- Stands out from a roll former's bed beam and is the lowest support of a sheet guard behind the main chain.
- Datum: the outer face of the beam's web.
- The web is 8 mm thick and has a 12 mm hole where the part belongs, midway between flanges whose inner faces are 196 mm apart. The flanges reach 51 mm out from the web.
- The guard is 2 mm sheet. Its inner face lies 121 mm from the datum, and it comes off by an M8 x 16 bolt driven from outside.
- Design load: a fitter leaning on the guard, 500 N across the outer end.
- Two a machine, 80 a year. Dusty shed, 5 to 40 °C.

This is a short cantilever that has to end at the right distance and in the right place. A 20 mm round bar of S235 is enough: 500 N x 121 mm = 60 N m, or 77 MPa where it meets the web.

A spigot 11.95 mm in diameter and 8 mm long is turned on one end. It fills the hole in the web, so the part is centred for welding, and its shoulder sets the 121 mm without a gauge. The weld then runs round the full 20 mm.

The other end is drilled and tapped M8, 20 mm deep. The bolt reaches 14 mm in after passing the sheet, so it clamps before it meets the bottom. With the thread in the stay, nobody has to hold a nut behind the guard.

The model, in CadQuery:

```python
"""Guard stay."""

import cadquery as cq

BED_W = 520
BEAM_W = 110
BEAM_WEB = 8
BEAM_X = (BED_W - BEAM_W) / 2
STAY_SPIGOT = 12
GUARD_X = 330
PILLAR_D = 20
PILLAR_BOLT = 8
PILLAR_HOLE = 20

length = GUARD_X - BEAM_X - BEAM_WEB / 2
stay = (
    cq.Workplane("XY")
    .circle(PILLAR_D / 2)
    .extrude(length)
    .faces("<Z")
    .workplane()
    .circle((STAY_SPIGOT - 0.05) / 2)
    .extrude(BEAM_WEB)
    .faces(">Z")
    .workplane()
    .hole(PILLAR_BOLT, PILLAR_HOLE)
)

result = stay
```
